Under a drone's battery goes a soft layer that keeps it from rattling and spreads a hard landing. Origin: middle of the tray, x across, y forward, mm.

The battery is 152 × 188, weighs 3.9 kg and presses with 120 N in a 3 g landing. The tray's flat floor is 154 × 190. It has six windows of 52 × 44 with 8 corners, at x ±32 and y −58, 0 and 58.

Screws hold the tray down at x ±64, in one of three pairs of rows: y −73 and 67, −55 and 85, or −37 and 103. Which pair is used depends on the payload. The heads are 5.7 across and 1.7 high, and the battery must never rest on them. Up to 5 of height is free. The layer stays in the tray when the battery is changed. Twenty a year.

Closed-cell foam suits the job: it cushions, takes up no water from snowy gloves, and can be bonded to the tray. A sheet 3 mm thick leaves 1.3 mm above the screw heads. Cut by laser, it needs no die for 20 pieces.

The pad is 150 × 184 mm, a little smaller than the floor, so its edges do not ride up the tray's bends. It repeats the six windows, since foam over a hole carries nothing. About 13,800 mm² remains, and the landing load presses on it with 120 / 13,800 = 0.009 MPa.

Every screw position that falls under the pad has a 7 mm hole, ten in all; the row at y 103 lies beyond its edge. The same pad therefore serves all three tray positions, and a head has 0.6 mm of room all round.

CAD program (build123d, mm):

```python
"""Battery pad."""

from build123d import *

WEB_Y = (-150, -70, 140)
LANDING_Y = 0
PACK_W = 152
PACK_L = 188
PACK_Y = 73
PAD_T = 3
TRIM_STEPS, HEAD_CLEAR = (0, 18, 36), 7  # the battery tray's holes set the balance: forward with the camera alone, right back with the full payload
TRAY_SCREW_X = 64
TRAY_WINDOWS = (52, 44, 64, 58)  # size and pitch
CUT = Mode.SUBTRACT


def both(v):
    return -v, v


TRAY_SCREWS = [(x, y) for x in both(TRAY_SCREW_X) for y in (LANDING_Y, WEB_Y[2])]
TRAY_HOLES = [(x, y - PACK_Y + step) for x, y in TRAY_SCREWS for step in TRIM_STEPS]

with BuildPart() as pad:
    with BuildSketch():
        RectangleRounded(PACK_W - 2, PACK_L - 4, 6)
        with GridLocations(*TRAY_WINDOWS[2:], 2, 3):
            RectangleRounded(*TRAY_WINDOWS[:2], 8, mode=CUT)
        with Locations(*TRAY_HOLES):
            Circle(HEAD_CLEAR / 2, mode=CUT)  # the tray's screw heads lie below the pad's face
    extrude(amount=PAD_T)

result = pad.part
```
